- Upper half of a drone's fin, ahead of its rudder; ten a year.
- Datum, mm: h up from the wing's chord plane, y forward from the rudder's upright trailing edge.
- It is glued to the lower half at h 166 (chord 140) and to a cap at h 289 (chord 105). Section: symmetric, 11% thick.
- A carbon tube, 6 across, runs parallel to the sloping leading edge, 14 behind it, and ends at h 284. An upright one, 4 across, stands at y 82. Both are fixed below, and the fin must slide on them.
- The rudder turns by 25° each way about y 60; its round nose has a radius of 6.4 at the lower joint and gets smaller upward.
- Side load: about 5 N.

Two tubes bear the side load, and the shell gives the shape. It is sintered in PA12, standing on its lower rib, with a skin of about 0.75 mm.

The rear ends in a hollow that keeps 0.8 mm from the rudder's nose all the way up, as both taper.

Each tube is held only near the ends of the part, in bores 0.3 mm wider than the tube, so the fin slides as it warms. So close behind the leading edge there is little room for a ring round the spar. The nose is therefore solid ahead of each spar seat, and a web 3 mm thick ties each seat of the thin tube to the skin.

The spar's bore stops 2 mm below the top, so the upper rib stays closed there. A slot 8 mm wide in the lower rib lets the powder out.

The part in CadQuery (millimetres):

```python
"""Fin upper.

z is the brief's h, but y runs aft here, with the rudder's trailing edge at y = 975: the brief's y is 975 less this one.
"""

import math
import cadquery as cq

SKIN = 0.72                    # wings and tail
RIB = 0.9
COLLAR, COLLAR_WALL = 5, 0.9   # length and wall of a rib's seat for a tube
WEB = 3                        # ties a seat in the tail to the skin
EDGE = 1.0                     # thickness of trailing edges
FIT = 0.3                      # a printed bore over its tube
GAP = 0.8
LIP_ANGLE = 33                 # a cove's lips end this far ahead of the hinge
TAIL_SPAR_D = 6
HINGE_ROD_D = 4
FIN_SEAMS = (33, 166, 289)
FIN_TE = 975
FIN_CHORDS = (177, 105)
FIN_THICK = 0.11
FIN_ROD_Y = 893
RUDDER_Y = 915
FIN_SPAR_BACK = 14
FIN_SPAR_H = 284
UP = (0, 0, 1)
AFT = (0, 1, 0)


def half_depth(chord, y):
    """Half the thickness of the NACA four-digit section at y behind the leading edge."""
    s = y / chord
    half = 5 * FIN_THICK * (0.2969 * math.sqrt(s) - 0.126 * s - 0.3516 * s ** 2 + 0.2843 * s ** 3 - 0.1036 * s ** 4)
    return chord * half + s * EDGE / 2


def slope(chord, y):
    return (half_depth(chord, y + 0.01) - half_depth(chord, y - 0.01)) / 0.02


def airfoil(chord, inset=0.0):
    """Points round the section, or round what lies inset inside it."""
    end = chord
    while inset and half_depth(chord, end) < inset + 0.4:
        end -= 0.25

    def point(y):
        lean = slope(chord, y)
        step = inset / math.hypot(1, lean)
        return y + lean * step, half_depth(chord, y) - step

    upper = [point(end * (1 - math.cos(k * math.pi / 32))) for k in range(1, 17)]
    lower = [(y, -z) for y, z in upper]
    return [*upper[::-1], (inset, 0), *lower]


def cove(chord, hinge):
    """Radius of the hollow that a control surface turns in."""
    return half_depth(chord, hinge) + GAP


def block(xs, ys, zs):
    (x0, x1), (y0, y1), (z0, z1) = xs, ys, zs
    return cq.Workplane("XY").box(x1 - x0, y1 - y0, z1 - z0, centered=False).translate((x0, y0, z0))


def rod(d, start, end):
    way = cq.Vector(*end) - cq.Vector(*start)
    return cq.Workplane("XY", obj=cq.Solid.makeCylinder(d / 2, way.Length, cq.Vector(*start), way))


def about(middle, size):
    return middle - size / 2, middle + size / 2


def fin_chord(h):
    share = (h - FIN_SEAMS[0]) / (FIN_SEAMS[-1] - FIN_SEAMS[0])
    return FIN_CHORDS[0] + (FIN_CHORDS[1] - FIN_CHORDS[0]) * share


def fin_plane(h):
    return cq.Plane((0, FIN_TE - fin_chord(h), h), xDir=AFT, normal=UP)


def fin_spar(h):
    """A point on the tube that runs behind the fin's leading edge."""
    return 0, FIN_TE - fin_chord(h) + FIN_SPAR_BACK, h


def fin_body(hs, inset=0.0):
    """The fin's whole section between two heights."""
    sections = []
    for h in hs:
        points = airfoil(fin_chord(h), inset)
        sections.append(cq.Workplane(fin_plane(h)).spline(points, parameters=list(range(len(points)))).close().val())
    return cq.Workplane("XY", obj=cq.Solid.makeLoft(sections, True))


def rudder_room(hs, grow=0.0):
    """All that lies in and behind the fin's cove."""
    sections = []
    for h in hs:
        chord = fin_chord(h)
        radius = cove(chord, RUDDER_Y - FIN_TE + chord)
        lips = radius * math.sin(math.radians(LIP_ANGLE)) + 2 * grow
        across = math.sqrt((radius + grow) ** 2 - lips ** 2)
        sections.append(
            cq.Workplane("XY", origin=(0, 0, h))
            .moveTo(-across, RUDDER_Y - lips)
            .threePointArc((0, RUDDER_Y - radius - grow), (across, RUDDER_Y - lips))
            .lineTo(20, RUDDER_Y - lips)
            .lineTo(20, FIN_TE + 5)
            .lineTo(-20, FIN_TE + 5)
            .lineTo(-20, RUDDER_Y - lips)
            .close()
            .val()
        )
    return cq.Workplane("XY", obj=cq.Solid.makeLoft(sections, True))


hs = FIN_SEAMS[1:]
cove_from = FIN_SEAMS[1] - 1

h0, h1 = hs
bay = (h0 + RIB, h1 - RIB)
room = fin_body(bay, SKIN + 0.04).cut(rudder_room((cove_from - RIB, h1), SKIN + 0.04))
fin = fin_body(hs).cut(rudder_room((cove_from, h1))).cut(room)

seats = ((h0, h0 + COLLAR), (FIN_SPAR_H - COLLAR, h1))
for a, b in seats:
    seat = rod(TAIL_SPAR_D + FIT + 2 * COLLAR_WALL, fin_spar(a - 2), fin_spar(b + 2))
    fin = fin.union(seat.intersect(fin_body((a, b), SKIN / 2)))
for h in (h0, h1 - COLLAR):
    fin = fin.union(rod(HINGE_ROD_D + FIT + 2 * COLLAR_WALL, (0, FIN_ROD_Y, h), (0, FIN_ROD_Y, h + COLLAR)))
for a, b in seats:                           # the nose is solid ahead of the spar's seat, and a web ties the rod's
    for ys in ((FIN_TE - FIN_CHORDS[0], fin_spar(b)[1] + WEB / 2), about(FIN_ROD_Y, WEB)):
        fin = fin.union(block((-15, 15), ys, (a, b)).intersect(fin_body(hs, SKIN / 2)))

fin = fin.cut(rod(TAIL_SPAR_D + FIT, fin_spar(h0 - 3), fin_spar(FIN_SPAR_H + 3)))
fin = fin.cut(rod(HINGE_ROD_D + FIT, (0, FIN_ROD_Y, h0), (0, FIN_ROD_Y, h1)))
fin = fin.cut(block((-4, 4), (fin_spar(h0)[1] + 8, FIN_ROD_Y - 6), about(h0, 2 * RIB + 0.2)))

result = fin
```
